This is the catch a child lifts to open a jewellery box. It hangs from a pin on the lid and snaps over a ball on the case. Positions are from the pin's axis with the lid shut.

- Pin: 1.2 mm thick, 14 mm long, held in the middle by a fixed knuckle 8 mm wide.
- Ball: 4.6 mm across, its centre 10.5 mm below the axis and 1.75 mm further out from the box.
- The ball stands on a collar whose face is 1.2 mm behind the ball's centre.
- Lid and case may be 0.5 mm out of line, either way, sideways and in height.
- It should snap on and off with a few newtons, yet hold when the box is carried by its lid with 10 N.
- It swings up 158 degrees to rest on the lid.
- Gilt look, no sharp corners, 50,000 a year.

It needs to spring sideways over the ball but hold against a pull along its length. I blank it from 0.5 mm half-hard brass C260 in a progressive die, then brass plate and lacquer it.

Two arms, 9 mm apart inside, curl round the pin's ends beside the 8 mm knuckle, which gives 0.5 mm of play each way. The hole is 4.45 mm wide and 5.9 mm long. The ball is wider than the hole's round ends, so a hole only 1 mm longer than its width, 5.45 mm, would pass it just within about 0.3 mm of its place in height. At 5.9 mm there is (5.9 - 4.6) / 2 = 0.65 mm each way, of which the narrower ends and the hasp's swing take about 0.1 mm. That leaves 0.55 mm for the 0.5 mm needed.

Slits beside and below the hole free two jaws, each 1.3 mm wide. Each moves only 0.075 mm to pass the ball. That bends it to about 280 MPa, which half-hard brass bears and soft brass does not. I estimate a snap of 3 N, to be tested.

Once on, the sheet lies behind the ball's widest part. A pull on the lid draws the round end of the hole against the back of the ball, which presses the hasp inward. The 1.2 mm strip below the hole spans 8 mm and sees at most 10 x 8 / 4 = 20 N mm, or 167 MPa, which half-hard brass bears too.

The part in CadQuery (millimetres):

```python
"""Hasp, as it hangs with the lid shut: y up, z out from the box. The origin lies on the back of the sheet, 0.59 in front of the pin's axis."""

import math
import cadquery as cq

CURL = 290
SHEET = 0.5
STUD_DROP, HASP_RISE, HASP_AXIS = 7, 9, 5.5  # ball below the case's rim; middle of the lid's plate above it; pin below that middle
HASP_PIN_L = 14
HASP_CURL = 0.59
HASP_EYE = 0.65
HASP_KNUCKLE, HASP_PLAY = 8, 0.5  # play each way, along the pin and along the hole
STUD_BALL, STUD_Z = 4.6, 2.4
HASP_REACH = math.hypot(STUD_DROP + HASP_RISE - HASP_AXIS, STUD_Z - HASP_EYE)
JAW_GAP, JAW_W, JAW_Y, SLIT = STUD_BALL - 0.15, 1.3, (-3, -12), 0.5  # two slit jaws snap over the ball with about 3 N
HOLE_L = STUD_BALL + 2 * HASP_PLAY + 0.3  # the 0.3 is for the round ends, which are narrower than the ball, and for the hasp's swing


def hasp_sheet():
    """The sides of its hole are jaws that spring over the ball; a pull on the lid wedges the hole's end under the ball."""
    (root, tip), inner, outer = JAW_Y, HASP_KNUCKLE / 2 + HASP_PLAY, HASP_PIN_L / 2
    shoulders = (
        cq.Workplane("XY")
        .polyline([(-outer, 0), (-outer, -2), (-5.8, -3), (-5.8, -6), (5.8, -6), (5.8, -3), (outer, -2), (outer, 0)])
        .close()
        .extrude(SHEET)
    )
    slits = [(side * x, (root + tip - SLIT) / 2) for side in (-1, 1) for x in ((JAW_GAP - SLIT) / 2, (JAW_GAP + SLIT) / 2 + JAW_W)]
    tongue = (
        cq.Workplane("XY")
        .moveTo(0, -8.8)
        .ellipse(9.7, 6)
        .extrude(SHEET)
        .union(shoulders)
        .moveTo(0, 0)
        .rect(2 * inner, 2.8)
        .cutThruAll()
        .moveTo(0, -HASP_REACH)
        .slot2D(HOLE_L, JAW_GAP, 90)
        .cutThruAll()
        .pushPoints(slits)
        .slot2D(root - tip + SLIT, SLIT, 90)
        .cutThruAll()
        .moveTo(0, tip - SLIT / 2)
        .rect(JAW_GAP + 2 * JAW_W + SLIT, SLIT)
        .cutThruAll()
    )
    curls = (
        cq.Workplane("XZ")
        .pushPoints([(side * (inner + outer) / 2, SHEET / 2) for side in (-1, 1)])
        .rect(outer - inner, SHEET)
        .revolve(CURL, (0, -HASP_CURL, 0), (-1, -HASP_CURL, 0))
    )
    return tongue.union(curls)


result = hasp_sheet()
```
